The crosshead joins a piston rod to two pairs of toggle links. Datum: the midpoint between the two rear link pins, on the rod's axis.

- **Link pins:** 4 mm, at 8.2 mm either side of the datum, square to the rod. Each turns in a pressed-in bush 5.5 mm outside and 10 mm long.
- **Links:** one above and one below, inner faces 10.8 mm apart.
- **Rod:** 8 mm, its shoulder 2 mm behind the datum, with an M5 stud reaching 6.8 mm forward from there.
- **Room:** the cylinder's face is 5 mm behind the datum with the rod fully in. A post is 10 mm ahead of it with the rod fully out. The plates above and below are 36 mm wide. The jaws' tails move between the same links, and each ends in a knuckle 8.5 mm across, centred 16 mm from its rear link pin.

At 8 bar the rod pushes with 251 N, and each pin carries 456 N, nearly straight toward the middle. Nothing else guides the part. Plastic crumbs get in. 5,000 a year.

The two bush seats must be parallel and true to the rod, so I mill the part from C45 flat bar and ream both seats in one set-up. Nickel plating keeps rust off.

It is 10.6 mm high, which leaves 0.1 mm to each link. The block is 33 mm wide and 8 mm long, from 6 mm ahead of the pins to 2 mm behind. The bush seats have a radius of 2.75 mm and would break out of that rear face, so the middle 21 mm swells back another 2 mm. This leaves 1.25 mm behind each bush and still clears the cylinder by 1 mm.

The same swell gives room for an 8 mm recess, 2 mm deep, that centres the rod. The M5 thread runs on through the remaining 8 mm, more than the stud needs.

CAD program (FreeCAD, mm):

```python
"""Crosshead."""

import math
import FreeCAD as App
import Part
from FreeCAD import Vector

M5 = 5
LEAD = 0.3  # lead-in chamfer of the bush seats and the rod's recess
ROD_D = 8
KNUCKLE_H = 10.6
HEAD_PITCH = 16.4
HEAD_L, HEAD_W, HEAD_H, HEAD_EDGE, HEAD_BREAK = 8, 33, KNUCKLE_H, 0.8, 0.5
HEAD_HUB_L, HEAD_HUB_W, HEAD_HUB_SLANT, HEAD_HUB_ROOT = 2, 21, 30, 5  # the crosshead's back swells round its pins and the rod
HEAD_PILOT = 2  # recess that centres the rod
LINK_BUSH_D = 5.5


def tan(angle):
    return math.tan(math.radians(angle))


HEAD_HOLES = [(0, s * HEAD_PITCH / 2) for s in (-1, 1)]


def rims(part, *diameters):
    """The round edges of these diameters."""
    return [e for e in part.Edges if isinstance(e.Curve, Part.Circle) and any(abs(2 * e.Curve.Radius - d) < 1e-4 for d in diameters)]


def crosshead_corners():
    """The outline's corners as (x, y, radius), clockwise from the front; the pins stand on x = 0."""
    rear = HEAD_L / 2
    back, foot = rear - HEAD_HUB_L, HEAD_HUB_W / 2 + HEAD_HUB_L / tan(HEAD_HUB_SLANT)
    half = [(back - HEAD_L, HEAD_W / 2, HEAD_EDGE), (back, HEAD_W / 2, HEAD_EDGE), (back, foot, HEAD_HUB_ROOT), (rear, HEAD_HUB_W / 2, HEAD_EDGE)]
    return half + [(x, -y, radius) for x, y, radius in reversed(half)]


corners = crosshead_corners()
points = [Vector(x, y, -HEAD_H / 2) for x, y, radius in reversed(corners)]
outline = Part.makePolygon(points + points[:1])
head = Part.Face(outline).extrude(Vector(0, 0, HEAD_H))
for x, y, radius in corners:
    head = head.makeFillet(radius, [e for e in head.Edges if e.CenterOfMass.distanceToPoint(Vector(x, y, 0)) < 1e-4])
head = head.makeChamfer(HEAD_BREAK, [e for e in head.Edges if abs(abs(e.CenterOfMass.z) - HEAD_H / 2) < 1e-4])

for x, y in HEAD_HOLES:
    head = head.cut(Part.makeCylinder(LINK_BUSH_D / 2, 2 * HEAD_H, Vector(x, y, -HEAD_H)))
rear = Vector(HEAD_L / 2, 0, 0)
head = head.cut(Part.makeCylinder(M5 / 2, 2 * HEAD_L, rear, Vector(-1, 0, 0)))
head = head.cut(Part.makeCylinder(ROD_D / 2, HEAD_PILOT, rear, Vector(-1, 0, 0)))
head = head.makeChamfer(LEAD, rims(head, LINK_BUSH_D) + [max(rims(head, ROD_D), key=lambda e: e.CenterOfMass.x)])

result = head
Part.show(result)
```
